This part covers the palm of a robot's right hand and takes what lies on it. Datum: centre of the wrist's mounting face; x to the thumb, y to the back, z up.
- Load: 5 kg on the palm near z 85.
- Behind it is a steel frame plate with its front at y -6.3. The frame has screw holes from behind at (x, z) = (31.2, 88), (-1.3, 82.5) and (-7, 29.1). The first two have 5.6 mm counterbores, 1.5 mm deep; the third opens in a face at y -10.3.
- The back's cover meets it at y -3.4.
- A rubber pad, 0.9 mm thick, is to lie flush in it, over a film sensor whose 4 mm plug passes to the back at x -19.5, z 94.
- The thumb's base swings 100° about x 16, y -14.5, and with its fixed bearing plate fills z 41.7 to 62.2.
- The thumb starts at x 27 and rises 15.5° when open; beside the palm it bends up by 30° more.
- The thumb's drives lie behind the cover. On the swing axis: a boss 11.6 mm wide down to z 39.3, a toothed sector of 8 mm radius under it to z 35.3, a fixed bracket 11.5 mm wide under that to z 32.3, a thrust bearing 9 mm wide with its screw's collar to z 27.1, and a gear 12.5 mm wide from z 62.4. On the frame: the swing worm's block, x 2.2 to 30.4, z 31.3 to 43.3, front at y -10.3; along y -3.7, z 37.3 its 12 mm motor, to x -29.9, and its ring nut's head, 11.6 mm wide, to x 31.6. Two screw heads of the bend motor's bracket reach y -11.3 at x 5.8 and 26.2, z 65.
- The frame plate's top, from z 94, is the knuckle bar; its upper edge is an arc through (x, z) = (-36, 98.5), (5, 103.6) and (34.5, 101.7).
- The wrist's neck is 30 mm wide up to z 18.7, and 27 mm from there to z 21.5.
- Outside limits: x ±45, y -27.
- No screws may show. Dry indoor use. 100 a year.

The palm's 49 N should reach the steel frame, not bend a thin skin. Four ribs, 1.2 mm wide and 20 mm high, stand behind the pad from z 72 to 92 and end 0.1 mm from the plate. Under load they touch it, with about 49 / 96 = 0.5 MPa. Between them the wall spans less than 9 mm.

The wall is 1.9 mm. Where the pad lies it is recessed by 1 mm, for rubber and glue, which leaves 0.9 mm over the ribs.

With such ribs, bosses and a deep thumb opening at 100 a year, powder-printed PA12 suits better than a mould. It is painted.

The thumb's opening runs from z 41.5 to 62.4, 0.2 mm clear at each end. A powder print strays by about 0.3 mm, so both ledges, and the ribs' ends with their 0.1 mm, are to be sanded where they touch, until the cover's three bosses seat on the frame and the thumb's base swings free. Near x 31 the lower ledge is notched to y -9.8, which clears the ring nut's head by 1 mm: with a notch to y -8.5 the ledge's corner would run 0.14 mm into the head. Three bosses take heat-set M2 inserts, so the screws come from behind and stay hidden. The lowest one's hole is 3.2 mm deep, which leaves 0.7 mm under the pad at its edge: at 3.6 mm, the depth of the upper two, it would leave only 0.3 mm, which a hot insert would melt through. The M2 x 10 screw there, with its head at y -3.3, would end only 0.2 mm short of the hole's floor, and its length may stray by 0.3 mm: the frame's designer is asked to have it cut to 9.5 mm, which still fills 2.5 mm of the insert. The upper two are 5.2 mm spigots that locate the cover in the frame. A 4.5 mm hole passes the sensor's plug.

The part in CadQuery (millimetres):

```python
"""Right palm cover."""

import math
import cadquery as cq

BOND = 0.1
MOTOR_D = 12
NOSE_THREAD = 2
NOSE_DRILLED = NOSE_THREAD + 1.6
THUMB_MOTOR_L = 32
ENCODER_L = 2.5
THRUST_T = 4
BUSH_WALL = 1.5
SHIM_T = 0.2
SWING = (16, -14.5, 52)
BASE_BOSS_R = 5.8
MODULE = 0.5
SPUR_TEETH = 23
SPUR_ROOM = MODULE * (SPUR_TEETH + 2) + 0.4
WORM_D = 7
WORM_LEAD = 1.575
WORM_SPAN = 9.5
HELIX = math.degrees(math.atan(WORM_LEAD / math.pi / WORM_D))
SECTOR_TEETH = 29
SECTOR_W = 4
SECTOR_Z = -14.7
SWING_WORM_Y = round(WORM_D / 2 + MODULE * SECTOR_TEETH / 2 / math.cos(math.radians(HELIX)), 2)
WORM_END = WORM_SPAN / 2 + THRUST_T
SWING_FACE = WORM_END + BUSH_WALL + NOSE_DRILLED  # from the swing axis to the face that the swing motor is screwed against
RING_HEAD = (11.6, 1.2)
RING_NUT_L = 5.4
NECK_D = 30
NECK_TOP = 21.5
PLATE_FRONT = -6.3
WORM_BLOCK_FRONT = -10.3
BAR_ARC = [(-36, 98.5), (5, 103.6), (34.5, 101.7)]
COVER_SCREWS, COVER_BOSS_D, COVER_SPIGOT, INSERT_D, INSERT_L = [(31.2, 88), (-1.3, 82.5), (-7, 29.1)], 5.2, 1.5, 3, 3  # from behind, into heat-set inserts
SEAM_Y = -3.4
COVER_WALL = 1.9
PAD_T = 0.9
BACK_ROWS = [(18.8, -18.8, 19), (19.6, -23.5, 23.6), (21.3, -27.4, 27.7), (25, -30.7, 31.2), (31, -33.5, 34.1), (40, -35.9, 35.9),
             (55, -38.3, 37.4), (75, -39.7, 37.8), (95, -40.4, 37.6), (110, -40.8, 37.5), (124, -40.6, 37.3)]
FRONT_ROWS = [(18.8, -12.6, -12.2, 0.4, 8, 2.8), (19.6, -13.9, -14, 1.2, 10, 2.9), (21.3, -14.5, -15.1, 3, 12, 3), (25, -14, -15.5, 5.8, 14, 3.1), (31, -13.3, -15.3, 8.8, 15, 3.3), (40, -12.2, -14.4, 10.6, 15.5, 3.6),
              (55, -10.2, -12.6, 12.6, 16, 4.2), (68, -9.1, -11, 13.2, 16, 4.5), (80, -8.7, -9.8, 9.8, 17.5, 5), (90, -8.6, -9.2, 5.8, 18.5, 5.5), (99, -8.6, -8.8, 2.6, 19, 6), (106, -8.6, -8.6, 0.8, 19, 6)]
BALL_W = (18, 14.5)  # its flanks towards the little finger and the thumb
COVER_DROP, RECESS_Z, RECESS_X, SCOOP_Y, SCOOP_R, SCOOP_TOP = 1.3, (41.5, 62.4), -2.8, -11.8, 5, ((10.5, 62.4), (-2.8, 58.4))
NOTCH_X, NOTCH_Y, NOTCH_TOP = 31.5, -5.5, 73.2
PAD_SIDE_Y, PAD_RIGHT, PAD_BOTTOM = -6.2, 35.8, 22
PALM_TAIL = (-19.5, 94)
PLUG_HOLE = 4.5
COVER_RIBS, COVER_RIB_W, COVER_RIB_Z = (-24, -14, -5, 4), 1.2, (72, 92)  # they pass the load on the palm to the frame


def outline(points):
    """A closed polygon; a third number rounds that corner."""
    shape = cq.Sketch().polygon([p[:2] for p in points] + [points[0][:2]])
    for x, y, *radius in points:
        if radius:
            shape = shape.reset().vertices(cq.selectors.NearestToPointSelector((x, y, 0))).fillet(radius[0])
    return shape.reset()


def across(shape, width):
    """A side outline, in y and z, as a body that wide, centred on x = 0."""
    return cq.Workplane("YZ").placeSketch(shape).extrude(width / 2, both=True)


def through(shape, y0, y1):
    """An outline in x and z as a body from y0 to y1."""
    return cq.Workplane("XZ", origin=(0, y1, 0)).placeSketch(shape).extrude(y1 - y0)


def rod(d, start, direction, length):
    """A drill's or a boss's cylinder from a point along a direction."""
    return cq.Workplane(cq.Plane(origin=start, normal=direction)).circle(d / 2).extrude(length)


def block(x0, x1, y0, y1, z0, z1):
    return cq.Workplane("XY", origin=(x0, y0, z0)).box(x1 - x0, y1 - y0, z1 - z0, centered=False)


def interval(values, value):
    """The index of the step between rising values that a value lies in, or of the nearest one."""
    low, high = 0, len(values)
    while low < high:
        middle = (low + high) // 2
        if value < values[middle]:
            high = middle
        else:
            low = middle + 1
    return min(max(low - 1, 0), len(values) - 2)


def between(rows, z):
    """The row at height z, on curves that pass through the given rows and never overshoot them."""
    rates = [[(v - u) / (b[0] - a[0]) for u, v in zip(a, b)] for a, b in zip(rows, rows[1:])]
    slopes = [rates[0], *([2 * p * q / (p + q) if p * q > 0 else 0 for p, q in zip(a, b)] for a, b in zip(rates, rates[1:])), rates[-1]]
    k = interval([r[0] for r in rows], z)
    h = rows[k + 1][0] - rows[k][0]
    t = (z - rows[k][0]) / h
    return [(1 + 2 * t) * (1 - t) ** 2 * a + t * (1 - t) ** 2 * h * p + t * t * (3 - 2 * t) * b + t * t * (t - 1) * h * q for a, b, p, q in zip(rows[k], rows[k + 1], slopes[k], slopes[k + 1])]


def spaced(points, count):
    """So many points at even steps along a polyline."""
    run = [0]
    for a, b in zip(points, points[1:]):
        run.append(run[-1] + math.dist(a, b))
    result = []
    for k in range(count):
        s = run[-1] * k / (count - 1)
        i = interval(run, s)
        result.append(tuple(a + (b - a) * (s - run[i]) / (run[i + 1] - run[i]) for a, b in zip(points[i], points[i + 1])))
    return result


def full(angle, n):
    """A point of the unit superellipse."""
    c, s = math.cos(angle), math.sin(angle)
    size = (abs(c) ** n + abs(s) ** n) ** (-1 / n)
    return c * size, s * size


def palm_section(z):
    """The outline of the front at height z, from the thumb's side to the little finger's."""
    _, left, right = between(BACK_ROWS, z)
    _, y_left, y_right, ball, ball_x, front_n = between(FRONT_ROWS, z)
    points = []
    for k in range(181):
        c, s = full(k * math.pi / 180, front_n)
        x = (left + right) / 2 + (right - left) / 2 * c
        y = y_left + (y_right - y_left) * ((1 + c) / 2) ** 2 - ball * math.exp(-((x - ball_x) / BALL_W[x > ball_x]) ** 2)
        points.append((x, SEAM_Y + (y - SEAM_Y) * s, z))
    return spaced(points, 37)


def palm_columns(inset):
    """Lines up the palm's skin, moved inward along its normal."""
    bottom, top = BACK_ROWS[0][0], FRONT_ROWS[-1][0]
    net = [[cq.Vector(*p) for p in palm_section(bottom + (top - bottom) * (k / 70) ** 2)] for k in range(71)]
    columns = []
    for i in range(37):
        column = []
        for k, row in enumerate(net):
            along = row[i + 1] - row[i - 1] if 0 < i < 36 else cq.Vector(0, -1 if i == 0 else 1, 0)
            up = net[min(k + 1, 70)][i] - net[max(k - 1, 0)][i]
            normal = up.cross(along).normalized()
            column.append(row[i] - normal * inset)
        columns.append(column)
    return columns


def palm_wire(columns, z, past):
    """One section of the skin, closed along the seam or so far past it."""
    points = []
    for column in columns:
        k = interval([p.z for p in column], z)
        points.append(column[k] + (column[k + 1] - column[k]) * ((z - column[k].z) / (column[k + 1].z - column[k].z)))
    corners = [points[-1], *([p + cq.Vector(0, past, 0) for p in (points[-1], points[0])] if past else []), points[0]]
    ends = [cq.Vector(0, -(points[0] - points[1]).Length, 0), cq.Vector(0, (points[-2] - points[-1]).Length, 0)]
    skin = cq.Edge.makeSpline(points, tangents=ends, parameters=list(range(37)), scale=False)
    return cq.Wire.assembleEdges([skin, *(cq.Edge.makeLine(a, b) for a, b in zip(corners, corners[1:]))])


def palm_skin(inset=0.0):
    """The front half of the palm as a solid; with an inset, the room inside, which reaches past the seam."""
    columns = palm_columns(inset)
    bottom, top = BACK_ROWS[0][0] + inset, FRONT_ROWS[-1][0] - 1
    fine = [(z := bottom + (top - bottom) * (k / 100) ** 2, between(BACK_ROWS, z - inset)[1]) for k in range(101)]
    return cq.Workplane(obj=cq.Solid.makeLoft([palm_wire(columns, z, inset) for z, _ in spaced(fine, 30)]))


SECTOR_R = SWING_WORM_Y - WORM_D / 2
SECTOR_RIM = SECTOR_R + 1.5 * MODULE


def above(drop):
    """All that lies over the knuckle bar's arc, lowered by drop and drawn on past both sides of the palm."""
    whole = cq.Edge.makeThreePointArc(*(cq.Vector(*p) for p in BAR_ARC))
    centre, radius = whole.arcCenter(), whole.radius()
    left, middle, right = [(x, centre.y + math.sqrt(radius ** 2 - (x - centre.x) ** 2) - drop) for x in (-46, 0, 46)]
    return (
        cq.Workplane("XZ", origin=(0, 10, 0))
        .moveTo(*left)
        .threePointArc(middle, right)
        .lineTo(46, 140)
        .lineTo(-46, 140)
        .close()
        .extrude(50)
    )


WORM_AT = (SWING[0], SWING[1] + SWING_WORM_Y, SWING[2] + SECTOR_Z)
WORM_BLOCK = (SWING[0] - SWING_FACE, SWING[0] + WORM_END + SHIM_T + RING_NUT_L, WORM_AT[2] - 6, WORM_AT[2] + 6)  # x from and to, z from and to
BAR_BOTTOM = 94
COVER_SEATS = (PLATE_FRONT + COVER_SPIGOT,) * 2 + (WORM_BLOCK_FRONT,)  # y of each boss of the cover


def thumb_recess(grow):
    """The scoop, the opening and the notch that the thumb moves in."""
    (z0, z1), x = RECESS_Z, RECESS_X - grow
    scoop = (
        through(outline([(x, z0 - grow, SCOOP_R + grow), (60, z0 - grow), (60, z1 + grow), (SCOOP_TOP[0][0], z1 + grow, 8 + grow), (x, SCOOP_TOP[1][1] + grow, SCOOP_R + grow - 1.5)]), -40, SCOOP_Y + grow)
        .faces(">Y")
        .edges("not >X")
        .fillet(2.8 + grow)
        .union(block(SWING[0] - 8.6 - grow, 60, -40, 0, z0 - grow, z1 + grow))
    )
    notch = through(outline([(NOTCH_X - 0.8 - grow, z1 - 2), (60, z1 - 2), (60, NOTCH_TOP + 2), (NOTCH_X + 1.4 - grow, NOTCH_TOP + 2)]), -40, 0).intersect(
        across(outline([(-40, z1 - 2), (NOTCH_Y + grow, z1 - 2), (NOTCH_Y + grow, NOTCH_TOP + grow, 5 + grow), (-40, NOTCH_TOP + grow)]), 130)
    )
    return scoop.union(notch)


def pad_room(grow):
    """The patch of the palm that its pad covers."""
    (z0, z1), rim, g = RECESS_Z, 1 - grow, grow
    edge = [(-46, PAD_BOTTOM - g), (22, PAD_BOTTOM - g, 10), (30.6 + g, 27 - g, 8), (33.7 + g, z0 - rim), (RECESS_X - rim, z0 - rim, SCOOP_R + rim), (RECESS_X - rim, SCOOP_TOP[1][1] + rim, SCOOP_R - 1.5 + rim),
            (SCOOP_TOP[0][0] - 3, z1 + rim, 4), (NOTCH_X - 0.5 - rim, z1 + rim, 1), (NOTCH_X + 1.2 - rim, NOTCH_TOP + rim, 1.5), (PAD_RIGHT + g, NOTCH_TOP + rim + 0.4, 0.8), (PAD_RIGHT + g, 110), (-46, 110)]
    return through(outline(edge), -40, PAD_SIDE_Y + g).cut(above(COVER_DROP + 1.8 - g))


def make_palm_cover():
    x0, x1, z0, z1 = WORM_BLOCK
    room = palm_skin(COVER_WALL).cut(thumb_recess(1.2)).cut(above(COVER_DROP + 1.3))
    for x in COVER_RIBS:
        room = room.cut(block(x - COVER_RIB_W / 2, x + COVER_RIB_W / 2, -40, PLATE_FRONT - 0.1, *COVER_RIB_Z))

    cover = (
        palm_skin()
        .cut(pad_room(BOND).cut(palm_skin(PAD_T + BOND)))
        .cut(thumb_recess(0))
        .cut(above(COVER_DROP))
        .cut(block(-50, 50, SEAM_Y - BOND, 0, 0, 130))
        .cut(room)
        .cut(block(BAR_ARC[0][0] - 0.2, BAR_ARC[2][0] + 0.2, PLATE_FRONT - 0.1, 0, BAR_BOTTOM - 0.3, 110))  # round the knuckle bar
        .cut(block(x0 - 3, x1 + 0.3, WORM_BLOCK_FRONT - 0.3, 0, z0, RECESS_Z[1] - 8))
        .cut(block(x0 - 3, NOTCH_X - 1.5, WORM_BLOCK_FRONT - 0.3, 0, RECESS_Z[1] - 9, NOTCH_TOP - 5))
        .cut(block(x1, x1 + RING_HEAD[1] + 0.3, WORM_AT[1] - RING_HEAD[0] / 2 - 0.3, 0, RECESS_Z[0] - 2, z1))  # for the ring nut's head
        .cut(block(x0, NOTCH_X - 2.5, SCOOP_Y + 0.2, 0, RECESS_Z[1] - 0.1, NOTCH_TOP - 5))  # for the heads of the motor bracket's screws
    )
    for width, bottom in ((2 * BASE_BOSS_R + 0.6, RECESS_Z[0] - 2), (SPUR_ROOM + 0.3, RECESS_Z[1] - 0.5)):  # the thumb's boss and its gear pass the ledges
        cover = cover.cut(cq.Workplane("XY", origin=(SWING[0], SWING[1] + 10, bottom)).slot2D(20 + width, width, 90).extrude(2.5))
    cover = cover.cut(rod(NECK_D - 2.6, (0, 0, 0), (0, 0, 1), NECK_TOP + 1))
    teeth = rod(2 * SECTOR_RIM + 0.5, (SWING[0], SWING[1], WORM_AT[2] - SECTOR_W / 2 - 0.3), (0, 0, 1), SECTOR_W + 0.6)
    cover = cover.cut(teeth.intersect(block(0, 40, SWING[1] - 3.7, 0, 0, 60)))  # the swing sector's end teeth come near the wall
    cover = cover.cut(rod(MOTOR_D + 0.2, (x0, *WORM_AT[1:]), (-1, 0, 0), THUMB_MOTOR_L - ENCODER_L - 0.2))  # and so does the end of the swing motor
    under_pad = palm_skin(PAD_T + 0.5)
    for (x, z), seat in zip(COVER_SCREWS, COVER_SEATS):  # bosses for the inserts; the upper two are spigots in the frame
        face = (x, seat, z), (0, -1, 0)
        cover = cover.union(rod(COVER_BOSS_D, *face, 12).intersect(under_pad.union(rod(COVER_BOSS_D + 1, *face, 3))))
        cover = cover.cut(rod(INSERT_D, *face, INSERT_L + (0.2 if seat == WORM_BLOCK_FRONT else 0.6)))  # the lowest is shallower, to leave 0.7 under the pad
    return cover.cut(rod(PLUG_HOLE, (PALM_TAIL[0], -20, PALM_TAIL[1]), (0, 1, 0), 20))  # for the sensor's plug


result = make_palm_cover()
```
